- This frame joins one robot finger and its servo to the palm of a small flying machine's hand.
- Datum: centre of the knuckle; x across, y to the fingertip, z to the back of the hand.
- Palm: flat face at z = 10.6. Two 2 mm thread-forming screws reach 4 mm below it at (−3,−9) and (−3,−40).
- Finger: 11 mm wide, bends 100° toward the palm on a 2 x 18 mm pin along x through the datum. A second such pin, at y = 5.9, z = 2.9, anchors a link inside the finger. Both pins stay fixed in the frame.
- Servo: shaft along x at y = −34, z = 0; case 22.8 x 12.2 mm, long side along y, from y = −40.1 to −17.3. Its ears seat at x = −9, with holes at y = −42.6 and −14.8. 8 mm screws come from the −x side through 2.5 mm ears.
- Load: 0.18 N m at stall, which puts 21.5 N in the push rod.
- Dry hall; 40 a year.

One rigid piece should hold both the knuckle and the servo, so that the rod's 21.5 N closes inside it and does not work the palm's screws. PETG, filament printed, does this without tooling.

A 4 mm spine lies flat against the palm, from z = 6.6 to 10.6. The servo's case reaches z = 6.1, so 0.5 mm stays free below the spine. The two palm screws bite through its full thickness.

At the front, two cheeks 3.1 mm thick stand 11.8 mm apart, which leaves the 11 mm finger 0.4 mm on each side. Both pins are pressed into holes drilled and reamed to 1.98 mm, with a lead-in on the side they enter from.

Two posts hang from the spine at the ends of the servo's case, 0.2 mm clear of it. They are 6 mm deep, so an 8 mm screw keeps 5.5 mm of thread behind the ear. The spine widens only near the knuckle, where it has to meet both cheeks.

The model, in FreeCAD:

```python
"""Left short frame."""

import math
import FreeCAD as App
import Part
from FreeCAD import Vector

SMALL_PILOT = 1.6
PIN_FIT = 1.98
LEAD_IN = 0.3
SERVO_L = 22.8
SERVO_AXIS = 6.1
EAR_T = 2.5
EAR_PITCH = 27.8
SERVO_MID = SERVO_L / 2 - SERVO_AXIS
EAR_HOLES = (SERVO_MID - EAR_PITCH / 2, SERVO_MID + EAR_PITCH / 2)
CHEEK_IN = 5.9
CHEEK_OUT = 9
ANCHOR_R = 6.6
TIE_ANCHOR = 26
NEAR = 34
SPINE_LOW, SPINE_TOP, SPINE_MID, POST_T = 6.6, 10.6, -3, 6
SERVO_X = -CHEEK_OUT - EAR_T


def polar(radius, degrees):
    return Vector(0, radius * math.cos(math.radians(degrees)), radius * math.sin(math.radians(degrees)))


def band(x, *circles):
    """The outline at x that a band takes round circles (y, z, radius), listed anticlockwise."""
    pairs = list(zip(circles, circles[1:] + circles[:1]))
    normals = [math.degrees(math.atan2(b[1] - a[1], b[0] - a[0]) - math.acos((a[2] - b[2]) / math.dist(a[:2], b[:2]))) for a, b in pairs]
    edges = []
    for k, (a, b) in enumerate(pairs):
        start, sweep = normals[k - 1], (normals[k] - normals[k - 1]) % 360
        centre = Vector(x, a[0], a[1])
        first, middle, last = [centre + polar(a[2], start + sweep * part) for part in (0, 0.5, 1)]
        edges.append(Part.Arc(first, middle, last).toShape())
        edges.append(Part.LineSegment(last, Vector(x, b[0], b[1]) + polar(b[2], normals[k])).toShape())
    return Part.Face(Part.Wire(edges))


def bore(at, way, d, depth, lead_in=0):
    """A hole that goes down from a point, against the way it faces, with the lead-in at its mouth."""
    down = way * -1
    hole = Part.makeCylinder(d / 2, depth, at, down)
    if lead_in:
        hole = hole.fuse(Part.makeCone(d / 2 + lead_in, d / 2, lead_in, at, down))
    return hole


ANCHOR = polar(ANCHOR_R, TIE_ANCHOR)


def servo_seat(row):
    """Where a digit's servo lies in its frame: shaft along x, long end toward the knuckle."""
    return App.Placement(Vector(SERVO_X, -row, 0), App.Rotation(Vector(0, 1, 0), 90))


def frame_screws(row):
    """The two screws that hold a finger's frame to the palm."""
    return [(SPINE_MID, -9), (SPINE_MID, -row - 6)]


def pin_holes(points, d, half):
    """Holes across a digit, with a lead-in on the side that the pins come from."""
    return [bore(Vector(half, p.y, p.z), Vector(1, 0, 0), d, 2 * half, LEAD_IN) for p in points]


def servo_posts(low):
    """The two posts that a servo's ears are screwed to, drawn on the ears' top; they join a rail at x = low."""
    posts = []
    for hole, out in zip(EAR_HOLES, (-1, 1)):
        edge = SERVO_MID + out * (SERVO_L / 2 + 0.2)
        near, far = sorted((edge, hole + out * 2.7))
        post = Part.makeBox(3.4 - low, far - near, POST_T, Vector(low, near, EAR_T))
        post = post.makeFillet(0.8, [e for e in post.Edges if e.BoundBox.ZLength > POST_T / 2])
        posts.append(post.cut(Part.makeCylinder(SMALL_PILOT / 2, POST_T, Vector(0, hole, EAR_T))))
    return posts


row = NEAR

rear = EAR_HOLES[0] - row - 3
edge, top = 2 * SPINE_MID + CHEEK_OUT, SPINE_TOP

corners = [(-CHEEK_OUT, rear), (edge, rear), (edge, -20), (CHEEK_OUT, -13), (CHEEK_OUT, -1), (-CHEEK_OUT, -1)]
outline = Part.makePolygon([Vector(x, y, SPINE_LOW) for x, y in corners + corners[:1]])
spine = Part.Face(outline).extrude(Vector(0, 0, top - SPINE_LOW))

cheeks = [
    band(x, (0, 0, 4.2), (ANCHOR.y, ANCHOR.z, 3.1), (-0.5, top - 2.6, 2.6), (-10, top - 2.6, 2.6)).extrude(Vector(CHEEK_OUT - CHEEK_IN, 0, 0))
    for x in (-CHEEK_OUT, CHEEK_IN)
]
posts = [post.transformed(servo_seat(row).toMatrix()) for post in servo_posts(-SPINE_LOW - 1.5)]
frame = spine.multiFuse(cheeks + posts).removeSplitter()

holes = pin_holes([ANCHOR, Vector()], PIN_FIT, CHEEK_OUT)
holes += [bore(Vector(x, y, top), Vector(0, 0, 1), SMALL_PILOT, top - SPINE_LOW + 0.8) for x, y in frame_screws(row)]
for hole in holes:
    frame = frame.cut(hole)

result = frame.removeSplitter()
Part.show(result)
```
